Under a toy's chest a pair of driven wheels must be able to swing endlessly about an upright axis. This part carries them. Heights are above the floor, distances from the swing axis.

- Wheels: 18 mm tyres, 3.5 wide, centres 6.6 either side, on a 2 mm axle 21 long, 9 mm high.
- A 2 mm spindle comes down the swing axis; its pinion fills heights 11.7 to 16.1.
- Gear case: a floor from 20.4 to 22.4 with a split 6.2 mm bearing, and a deck at 30.55 that rests on this part.
- A cover closes it from below with two 2.2 mm screws, 12.2 mm either side, fore and aft; its screw tubes, 6.8 mm across, reach up to 5.6. The cover's floor ends at 2.4, and from it two ribs, 1.9 mm wide, rise to 7.95 under the axle's ends and keep the axle in place.
- This part must turn inside a 32.6 mm bore.
- It bears about 2 N, and 90 N may pull it down.

100,000 a year, greased once.

The part is a box round the wheels with a neck on top, in one piece of acetal, which turns well in a plastic case. The box is about 22.4 by 21 mm with 1.5 mm walls, and its corners swing at 15.5 mm radius, inside the 16.3 mm available.

The neck is 6 mm across in the 6.2 mm bearing. A 9 mm collar sits 0.3 mm above the case's floor; since the bearing is split, the collar can be laid in and then cannot pull through. At 90 N the neck sees 90/24.8 = 3.6 MPa. Above the collar a 5 mm tip rises to the deck and bears the toy's nose. A 2.1 mm bore through all this guides the spindle.

The axle drops into slots that are open downward, so wheels and axle go in as a unit before the cover. Two bosses end at 5.6 mm to meet the cover's tubes. The mould needs two side cores, for the neck.

The model, in CadQuery:

```python
"""Carrier. A box round both wheels. Its neck turns in the gear case's floor, runs on the spindle above that, and bears the nose with its tip."""

import math
import cadquery as cq

RIB = 1.3
DRAFT = 0.6  # degrees
PILOT_D = 1.8
CLEAR_D = 2.4
SCREW_LONG = 6.5
BOSS_D = 4.4
TUBE_D = 7.0
LEAD = 0.3  # lead-in chamfers
RUN_BORE = 2.1
GEAR_HUB_D = 4.6
SPINDLE_Z = 12.6
SPINDLE_PINION_W = 4.4
SNOUT_Z = 20.4  # underside of the gear case's floor
SNOUT_FLOOR = 2
DECK_Z = (30.55, 32.7)
RING_Z = 1.1  # underside of the cover
TYRE_D = 18
CARRIER_X, CARRIER_Y, CARRIER_TOP, CARRIER_WALL, CARRIER_SCREW_X, CARRIER_JOINT_Z = 11.2, 10.5, 20, 1.5, 12.2, 5.6
SWIVEL_D, SWIVEL_COLLAR_D, SWIVEL_COLLAR_Z, SWIVEL_COLLAR_T, SWIVEL_TIP_D, SWIVEL_TOP = 6, 9, SNOUT_Z + SNOUT_FLOOR + 0.3, 1.5, 5, DECK_Z[0] - 0.05
CARRIER_HUB_Z = SPINDLE_Z + SPINDLE_PINION_W - 0.6
SIDES = (-1, 1)


def tan(angle):
    return math.tan(math.radians(angle))


def turned(profile, x=0):
    """A solid of revolution through (radius, height) points, standing at x."""
    return cq.Workplane("XZ").polyline(profile).close().revolve(360, (0, 0, 0), (0, 1, 0)).translate((x, 0, 0))


def peg(d, tip, root, x=0):
    """A boss or a cored hole, d across at its tip and wider toward its root."""
    return turned([(0, tip), (d / 2, tip), (d / 2 + abs(root - tip) * tan(DRAFT), root), (0, root)], x)


def rib(x, y, root, tip, draft=DRAFT):
    """A block or a pocket, reaching x and y either way at its tip and wider toward its root below."""
    g = (tip - root) * tan(draft)
    return (
        cq.Workplane("XY", origin=(0, 0, root))
        .rect(2 * (x + g), 2 * (y + g))
        .workplane(offset=tip - root)
        .rect(2 * x, 2 * y)
        .loft(ruled=True)
    )


def pilot(mouth, deep, x=0):
    """The hole for a tapping screw, with its lead-in."""
    return turned([(0, mouth - 0.1), (CLEAR_D / 2, mouth - 0.1), (PILOT_D / 2, mouth + 0.4), (PILOT_D / 2 - deep * tan(DRAFT), mouth + deep), (0, mouth + deep)], x)


low, axle, roof = RING_Z + RIB + 0.05, TYRE_D / 2, CARRIER_TOP - CARRIER_WALL
hub, collar = CARRIER_HUB_Z, SWIVEL_COLLAR_Z + SWIVEL_COLLAR_T

carrier = rib(CARRIER_X - 0.1, CARRIER_Y - 0.1, low, CARRIER_TOP)
for side in SIDES:
    carrier = carrier.union(peg(BOSS_D, CARRIER_TOP - 5, CARRIER_JOINT_Z, side * CARRIER_SCREW_X))
carrier = carrier.cut(rib(CARRIER_X - CARRIER_WALL - 0.1, CARRIER_Y - CARRIER_WALL - 0.1, low, roof))

neck = turned([
    (0, hub),
    (GEAR_HUB_D / 2, hub),
    (GEAR_HUB_D / 2 + 0.05, roof + 0.5),
    (SWIVEL_D / 2, roof + 0.5),
    (SWIVEL_D / 2, SWIVEL_COLLAR_Z),
    (SWIVEL_COLLAR_D / 2, SWIVEL_COLLAR_Z),
    (SWIVEL_COLLAR_D / 2 - 0.05, collar),
    (SWIVEL_TIP_D / 2 + 0.1, collar),
    (SWIVEL_TIP_D / 2, SWIVEL_TOP - LEAD),
    (SWIVEL_TIP_D / 2 - LEAD, SWIVEL_TOP),
    (0, SWIVEL_TOP),
])
carrier = carrier.union(neck)

for side in SIDES:  # the cover's screw tubes locate the cover here
    carrier = carrier.cut(peg(TUBE_D, CARRIER_JOINT_Z, low - 0.1, side * CARRIER_SCREW_X))
    carrier = carrier.cut(pilot(CARRIER_JOINT_Z, SCREW_LONG, side * CARRIER_SCREW_X))

r = RUN_BORE / 2
spindle_bore = turned([(0, SWIVEL_TOP), (r + 0.2, SWIVEL_TOP), (r, SWIVEL_TOP - 0.2), (r, hub), (0, hub)])
axle_bore = cq.Workplane("XZ", origin=(0, 0, axle)).circle(r).extrude(CARRIER_Y + 1, both=True)
axle_slot = rib(r, CARRIER_Y + 1, low, axle, draft=2)
carrier = carrier.cut(spindle_bore).cut(axle_bore).cut(axle_slot)

result = carrier
```
